Design the piece that joins a servo motor to a belt housing and lets the belt be tensioned. Take the motor's axis and mounting face as datum.

The motor is 60 mm square, with a 50 x 3 pilot and four 5.5 mm holes on a 70 circle, at 45°. From its working position it must slide 3 mm toward the driven shaft to free the belt, and 1 mm away.

The housing has a recess 72.5 wide and 62 high, centred on the axis, its floor 8 mm behind the mounting face. A tongue 36 high stands 4.5 mm into it from the outer side. The recess's four corners and the tongue's roots have a radius of 3.5 mm. A 4.5 mm hole runs through that side and the tongue, 13 below the axis and 4 behind the mounting face. The floor has four 4.5 mm slots, which allow this travel at ±17 across and ±26.5 up; they are reached from the belt's side.

The belt pulls with 180 N, 24 mm behind the mounting face. Peak torque is 3.8 N m. Indoors; 1,000 a year.

A sliding plate fills the 8 mm between motor and recess floor. It is milled from 6061-T6 and anodised; motor seat, 50 H7 bore, guide edges and face threads come from one set-up.

The plate is 68.5 mm wide, which leaves 4 mm of travel, and sits 1 mm off the axis to split it into 3 in and 1 out. At 61.8 mm high it has 0.1 mm of play above and below, so the motor keeps its height while it slides.

The motor covers the four fixing points, so the plate has M4 threads there and is screwed from the belt's side. At about 3.75 kN a screw, friction holds 4 x 3,750 x 0.1 = 1,500 N against the belt's 180 N. Four M5 threads through the full 8 mm take the motor.

A notch 4.7 mm deep clears the tongue. From its floor an M4 thread runs in to the pilot bore, for a screw that draws the plate outward.

The model, in CadQuery:

```python
"""Motor plate. Origin: the motor's seat, on its axis; the plate lies toward +Z."""

import cadquery as cq

EDGE = 0.5
RECESS_W = 72.5
RECESS_H = 62
RECESS_R = 3.5
TONGUE_W = 4.5
MOTOR_PCD = 70
MOTOR_PILOT_D = 50
PLATE_T, PLATE_PLAY, SLACK, TAKE_UP = 8, 0.2, 3, 1
PLATE_SCREWS, PLATE_NOTCH_H = (34, 53), 39
TENSION_DROP = 13
TENSION_THREAD = 12
PLATE_TRAVEL = SLACK + TAKE_UP
PLATE_SHIFT = (SLACK - TAKE_UP) / 2
PLATE_W, PLATE_H = RECESS_W - PLATE_TRAVEL, RECESS_H - PLATE_PLAY
PLATE_NOTCH_X = PLATE_SHIFT + PLATE_W / 2 - TONGUE_W - PLATE_PLAY


def motor_plate_outline():
    """A notch in its far edge clears the recess's tongue."""
    depth = TONGUE_W + PLATE_PLAY
    near, far = PLATE_SHIFT - PLATE_W / 2, PLATE_SHIFT + PLATE_W / 2
    top, notch = PLATE_H / 2, PLATE_NOTCH_H / 2
    points = [
        (near, -top),
        (far, -top),
        (far, -notch - depth),
        (PLATE_NOTCH_X, -notch),
        (PLATE_NOTCH_X, notch),
        (far, notch + depth),
        (far, top),
        (near, top),
        (near, -top),
    ]
    return cq.Sketch().polygon(points).vertices().fillet(RECESS_R)


plate = (
    cq.Workplane("XY")
    .placeSketch(motor_plate_outline())
    .extrude(PLATE_T)
    .faces(">Z")
    .workplane(origin=(0, 0, 0))
    .hole(MOTOR_PILOT_D)  # servo 60 input, H7
    .polarArray(MOTOR_PCD / 2, 45, 360, 4)
    .hole(5)
    .rarray(*PLATE_SCREWS, 2, 2)
    .hole(4)
)

# A seat with a lead-in.
plate = plate.faces("<Z").edges(cq.selectors.RadiusNthSelector(-1)).chamfer(EDGE)

# tension screw
tension_hole = (
    cq.Workplane("YZ", origin=(PLATE_NOTCH_X, 0, 0))
    .center(-TENSION_DROP, PLATE_T / 2)
    .circle(4 / 2)
    .extrude(-TENSION_THREAD)
)

result = plate.cut(tension_hole)
```
